- Edges the foot of a small net panel that stops 40 mm table tennis balls.
- Datum: panel centre, table surface.
- The knitted panel starts 5 mm above the surface. It has a 2 mm plain hem, then a row of eyes cut in half that ends 13.1 mm up.
- Upright tapes stand at both sides, with inner edges 95 mm from the centre.
- Two holding tabs, 12 mm wide, are sewn to its lower edge 72 mm each side of the centre.
- Load: light ball hits and the pull of the tabs.
- Indoor use, folded often; 2,000 a year.

Half-cut eyes are where a knitted panel starts to fray, and a thread there gives the tabs little to hold. The tape therefore covers the hem and, to within 0.1 mm, the half eyes: 8 mm wide, from 5 to 13 mm above the table.

It is 190 mm long, so its ends meet the upright tapes edge to edge and no double layer forms at the corners. Woven tape 1 mm thick bends with the net and takes a seam. A plain rectangle is die-cut, with no holes, since everything that joins it is sewn.

The model, in CadQuery:

```python
"""Foot tape."""

import cadquery as cq

TAPE_T = 1
TAPE_IN = 95
NET_LOW = 5
CROSS_TAPES = {"foot": (NET_LOW, 8), "sill": (82, 12), "brow": (254, 18), "stay": (325, 17)}  # lower edge, width

name = "foot"

low, width = CROSS_TAPES[name]
result = (
    cq.Workplane("XY", origin=(0, low, 0))
    .box(2 * TAPE_IN, width, TAPE_T, centered=(True, False, False))
)
```
